- The long member of a robot's forearm, between elbow and wrist.
- Datum: its elbow end, z = 0. The end fittings' shoulders are 248 mm apart.
- Each fitting has a spigot of Ø68.88, 25 mm long, and a 4 mm pin standing out to a radius of 36 mm, 4 mm from the shoulder.
- Both fittings must have the same angle about the axis, within 0.05°, to keep the elbow and wrist axes parallel.
- Wires run through the middle.
- Bending up to 204 Nm at the elbow end; up to 97 Nm about the axis, where the end couplings slip.
- Outside diameter 80 mm at most, smooth, as people may touch it.
- 3,000 a year.

A closed round section is stiff both in bending and in twist, so the forearm is a drawn 6061-T6 tube, Ø75 with a 4 mm wall. Both ends are bored to Ø69 for 26 mm. That leaves 0.06 mm a side for glue round the spigots.

At the bored end, 204 Nm gives about 18 N/mm² in bending, so stiffness and not strength sets the wall.

The angle comes from one keyway, 4.02 mm wide, broached through the whole length. Both pins sit in the same straight groove. Their 0.02 mm of play at 35 mm radius is 0.03°, and no jig is needed for gluing.

The groove leaves 1.3 mm of wall outside it. The tube stays closed there: 97 Nm makes roughly 10 N/mm² of shear in that strip. The skin is unbroken and can be painted.

The model, in CadQuery:

```python
"""Forearm tube."""

import cadquery as cq

FOREARM = 376
CLOSE_PLAY = 0.02
LEAD = 0.4
RIM = 48
RECESS = 5
SEAT = RIM - RECESS  # barrel axis to the port's seat
ELBOW_REACH = 63
FOREARM_D, FOREARM_BORE, FOREARM_BAND = 75, 69, 6
FOREARM_SPAN = FOREARM - ELBOW_REACH - SEAT
FOREARM_START = RECESS + FOREARM_BAND
FOREARM_LENGTH = FOREARM_SPAN - 2 * FOREARM_START
FOREARM_LAP = 25
KEY_PIN = (4, 6)
KEYWAY_R = 36.2


def half_section(points):
    """The (r, z) outline of a round piece, ready to revolve."""
    return cq.Workplane("XZ").polyline(points).close()


def tube_outline(d, bore, length, lap):
    """A drawn tube, bored at both ends for its end rings."""
    r, raw = bore / 2, bore / 2 - 1
    return [(r + LEAD, 0), (d / 2, 0), (d / 2, length), (r + LEAD, length), (r, length - LEAD), (r, length - lap - 1),
            (raw, length - lap - 2), (raw, lap + 2), (r, lap + 1), (r, LEAD)]


part = half_section(tube_outline(FOREARM_D, FOREARM_BORE, FOREARM_LENGTH, FOREARM_LAP)).revolve(360, (0, 0), (0, 1))

# One keyway for the pins of both end fittings sets the wrist axis parallel to the elbow axis
keyway = cq.Workplane("XY").box(KEYWAY_R, KEY_PIN[0] + CLOSE_PLAY, FOREARM_LENGTH, centered=(False, True, False))

result = part.cut(keyway)
```
